- Front half of the skin round a robot's base.
- Datum: a point on the robot's axis 174 above the floor; front at −y, z up, in mm.
- Rear shell: meets it at y = 0.
- Side discs: flat rims at x = ±217, radius 202; within 28° to each side of the top they rise with the waist, to z = 213.
- Tray below: edge radius 257, top at z = −149. Just above it, casters sweep out to 251 from the axis.
- Deck on top: its plane crosses the axis at z = 281 and falls 10° to the front, with a scoop 56 deep, 140 wide at the bottom and 224 at the top.
- Four lugs, 40 wide, are bonded inside it beside the discs, 40° above and 25° below level.
- A laser scanner at y = −220 looks out between z = −14 and 12, and two sensors look out 32° to each side; a pane goes behind their opening.
- Robot turns within a 700 circle; bumps, daily wiping.
- 300 a year.

The casters set the size. At the skirt the inside must clear 251 mm, and a ball of 297 mm radius with a 3 mm wall leaves √(294² − 149²) = 253 mm there. A ball of 290 mm would leave 245 mm and foul them. Being round about the axis, the shell turns within 594 mm, well inside the circle.

Above the ball the wall runs out into a waist of 260 mm radius, which meets the deck. Every level cut is part of a circle that ends at the seam, so the shell draws forward off its tool without an undercut. At this volume it is vacuum formed from ABS, trimmed on a mill and painted.

One slot of 360 × 42 mm serves scanner and sensors. The scanner sits almost level with the slot's ends and sees about 150°, as far as the two sensors. The sides are cut 0.2 mm short of the discs, and the seam edge 0.2 mm short of the middle.

The model, in FreeCAD:

```python
"""Front shell."""

import math
import FreeCAD as App
import Part
from FreeCAD import Vector

BALL_R = 297
BALL_Z = 174
SKIRT_Z = 25
SEAM = 0.4
WALL = 3
SHOULDER_ANGLE, WAIST_R = 35, 260
SLOT_L = 360
SLOT_W = 42
DECK_Z, DECK_TILT = 455, 10
SCOOP_DEPTH = 56
SCOOP_TOP = 112
SCOOP_FLOOR = 70
SCOOP_TOP_R = 35
SCOOP_FLOOR_R = 48
DISC_X = 217


def polar(radius, angle):
    """A point in the XZ plane, angle in degrees up from +x."""
    a = math.radians(angle)
    return Vector(radius * math.cos(a), 0, radius * math.sin(a))


def vase(inset):
    """The base's whole form about the ball's centre: a sphere that runs out into a waist."""
    ball_r, waist_r = BALL_R - inset, WAIST_R + inset
    start = polar(ball_r, -40)
    shoulder = polar(ball_r, SHOULDER_ANGLE)
    centre = polar(BALL_R + WAIST_R, SHOULDER_ANGLE)
    end = centre + polar(waist_r, 172)
    ball = Part.Arc(start, polar(ball_r, (SHOULDER_ANGLE - 40) / 2), shoulder)
    waist = Part.Arc(shoulder, centre + polar(waist_r, 180 + (SHOULDER_ANGLE - 8) / 2), end)
    rest = Part.makePolygon([end, Vector(0, 0, end.z), Vector(0, 0, start.z), start])
    profile = Part.Wire([ball.toShape(), waist.toShape()] + rest.Edges)
    return Part.Face(profile).revolve(Vector(0, 0, 0), Vector(0, 0, 1), 360)


def deck_cutter():
    """All that is above the deck, with the scoop across it."""
    half = [(SCOOP_FLOOR, -SCOOP_DEPTH), (SCOOP_TOP, 0), (BALL_R, 0), (BALL_R, BALL_R)]
    points = [Vector(x, BALL_R, z) for x, z in half + [(-x, z) for x, z in half[::-1]]]
    cutter = Part.Face(Part.makePolygon(points + points[:1])).extrude(Vector(0, -2 * BALL_R, 0))
    for x, radius in ((SCOOP_TOP, SCOOP_TOP_R), (SCOOP_FLOOR, SCOOP_FLOOR_R)):
        edges = [e for e in cutter.Edges if abs(abs(e.CenterOfMass.x) - x) < 0.01]
        cutter = cutter.makeFillet(radius, edges)
    cutter.rotate(Vector(0, 0, 0), Vector(1, 0, 0), DECK_TILT)
    cutter.translate(Vector(0, 0, DECK_Z - BALL_Z))
    return cutter


def slot():
    """The slot through the front wall."""
    r = SLOT_W / 2
    x = SLOT_L / 2 - r
    a, b = Vector(-x, 0, -r), Vector(x, 0, -r)
    c, d = Vector(x, 0, r), Vector(-x, 0, r)
    outline = Part.Wire([
        Part.LineSegment(a, b).toShape(),
        Part.Arc(b, Vector(x + r, 0, 0), c).toShape(),
        Part.LineSegment(c, d).toShape(),
        Part.Arc(d, Vector(-x - r, 0, 0), a).toShape(),
    ])
    return Part.Face(outline).extrude(Vector(0, -(BALL_R + 1), 0))


# Half of the base's wall, toward -y, up to the deck and between the discs
front = Part.makeBox(
    2 * DISC_X - SEAM, 2 * BALL_R, 2 * BALL_R,
    Vector(-DISC_X + SEAM / 2, -2 * BALL_R - SEAM / 2, SKIRT_Z + SEAM / 2 - BALL_Z),
)
shell = vase(0).cut(vase(WALL)).common(front)

result = shell.cut(deck_cutter()).cut(slot())
Part.show(result)
```
